A greased spring sits in a nylon cup, open toward a steel plate that swings 170 degrees beneath it, and this ring has to keep mud out of the gap. From the pivot's axis on the plate's face, the cup's rim lies 3.2 mm up, 20.3 mm across inside and 22.4 mm outside; a band 25.2 mm across begins 4.2 mm up; and the plate can come 0.1 mm closer. The spring is 19.2 mm across, a collar on the plate 7 mm across and 2 mm high stands 12 mm from the axis, a 6 mm screw head stands at 16 mm, and 300,000 rings a year must add no drag worth feeling.

A ring that fills the gap without being squeezed suits the need for low drag. Its floor is 2.8 mm thick, 0.4 mm short of the cup's rim. A lip 1 mm high stands round the outside of the rim and overlaps it by 0.6 mm, so dirt has to go up and over to reach the grease. When the plate comes 0.1 mm closer, 0.3 mm still remains.

The outside is 25.2 mm across, flush with the band and 0.4 mm clear of the screw head. The bore of 20.3 mm clears the spring.

The plate's collar would lift the ring, so a notch 2.1 mm deep fits over it. This also makes the ring turn with the plate, and all sliding is against the smooth cup. Acetal slides well on nylon and doesn't swell much in water. The ring has no undercut, so a plain two-plate mould makes it.

The part in FreeCAD (millimetres):

```python
"""Dust ring."""

import FreeCAD as App
import Part
from FreeCAD import Vector

SHEET = 2
BOLT_D = 5
COLLAR_H = 2  # drawn collars with 4 mm of thread, all that the sheet gives
CUP_R = 11.2
CUP_WALL = 1.35
CUP_DRAFT = 0.35
RING_R, RING_T, RING_LIP = 12.6, 2.8, 1
CENTRES, PIVOT, CAGE_ANGLE = 99, (11.5, 102.5), -4.5
ON_PIVOT = App.Placement(Vector(*PIVOT, 0), App.Rotation(Vector(0, 0, 1), -CAGE_ANGLE))  # the pivot's place and turn on the plate, whose collar stands at (0, CENTRES)

bore, lip, top = CUP_R - CUP_WALL + 0.3, CUP_R + CUP_DRAFT, RING_T + RING_LIP
ring = Part.makeCylinder(RING_R, top)
ring = ring.makeFillet(0.3, [e for e in ring.Edges if e.CenterOfMass.z > top - 0.3])
ring = ring.cut(Part.makeCylinder(bore, top))
ring = ring.cut(Part.makeCylinder(lip, RING_LIP, Vector(0, 0, RING_T)))

# keys it on the plate's collar
collar = ON_PIVOT.inverse().multVec(Vector(0, CENTRES, 0))
ring = ring.cut(Part.makeCylinder((BOLT_D + SHEET + 0.3) / 2, COLLAR_H + 0.1, collar))

result = ring
Part.show(result)
```
